Between two hub plates 30 mm apart, a seat has to hold the socket of one drone arm, a 25 mm round tube whose inner end lies 127 mm from the hub's centre and whose axis runs midway between the plates. The rotor at the arm's end lifts with up to 120 N, 500 mm from the centre. An M4 screw comes up through the lower plate at 132 mm to lock the socket, both plates can be drilled for M3 screws, other fittings leave room from 118 to 168 mm along the arm and 20 mm to each side, and 600 seats are needed a year.

The seat turns a long lever into a short couple. With bearings centred at 132 and 160 mm, the outer one takes 120 × (500 - 132) / 28 = 1.6 kN and the inner one 1.5 kN the other way. I therefore put metal at the two ends and little between.

It is a block of 6061, 38 mm long, 38 wide and 30 high, milled from bar. A window through its height leaves two bulkheads of 10 mm, joined by side walls of 2 mm. Its corner radius of 5 mm suits a 10 mm cutter.

The 25.03 mm bore is made from the end in one pass, so both bulkheads line up, and a 0.5 mm chamfer leads the socket in. Each bulkhead has two M3 threads at the top and two below, 7 mm deep and 15 mm off the axis, clear of the bore. The M4 locking screw passes a 4.5 mm hole in the inner bulkhead.

CAD program (CadQuery, mm):

```python
"""Corner seat."""

import cadquery as cq

M4_CLEAR = 4.5
BREAK = 0.5  # lead-in chamfers
SEAT_H = 30
CORNER_SEAT_END, CORNER_SEAT_W, CORNER_SCREW_Y = 165, 38, 15
SEAT_BORE, SEAT_WALL, BULKHEAD, SEAT_WINDOW_R, SEAT_TAP_DEPTH = 25.03, 2, 10, 5, 7
CORNER_SHIFT = 27
SOCKET_START = 100
LOCK_X = SOCKET_START + BULKHEAD / 2
CORNER_SEAT_SCREWS = [(x, y) for x in (LOCK_X + CORNER_SHIFT, CORNER_SEAT_END - BULKHEAD / 2) for y in (-CORNER_SCREW_Y, CORNER_SCREW_Y)]
CORNER_WINDOWS = [(SOCKET_START + CORNER_SHIFT + BULKHEAD, CORNER_SEAT_END - BULKHEAD)]
start = SOCKET_START + CORNER_SHIFT
end = CORNER_SEAT_END
width = CORNER_SEAT_W
windows = CORNER_WINDOWS
tapped = CORNER_SEAT_SCREWS

part = cq.Workplane("XY", origin=((start + end) / 2, 0, 0)).box(end - start, width, SEAT_H)

# bore, countersunk at the open end
part = part.faces(">X").workplane().cskHole(SEAT_BORE, SEAT_BORE + 2 * BREAK, 90, depth=end - start)

for a, b in windows:
    window = (
        cq.Workplane("XY", origin=((a + b) / 2, 0, 0))
        .box(b - a, width - 2 * SEAT_WALL, 2 * SEAT_H)
        .edges("|Z")
        .fillet(SEAT_WINDOW_R)
    )
    part = part.cut(window)

# tapped holes from the top and the bottom
taps = (
    cq.Workplane("XY", origin=(0, 0, SEAT_H / 2))
    .pushPoints(tapped)
    .circle(3 / 2)
    .extrude(-SEAT_TAP_DEPTH)
)
part = part.cut(taps).cut(taps.mirror("XY"))

# lock screw hole, through the lower wall only
lock = cq.Workplane("XY", origin=(start + BULKHEAD / 2, 0, 0)).circle(M4_CLEAR / 2).extrude(-SEAT_H)
part = part.cut(lock)

result = part
```
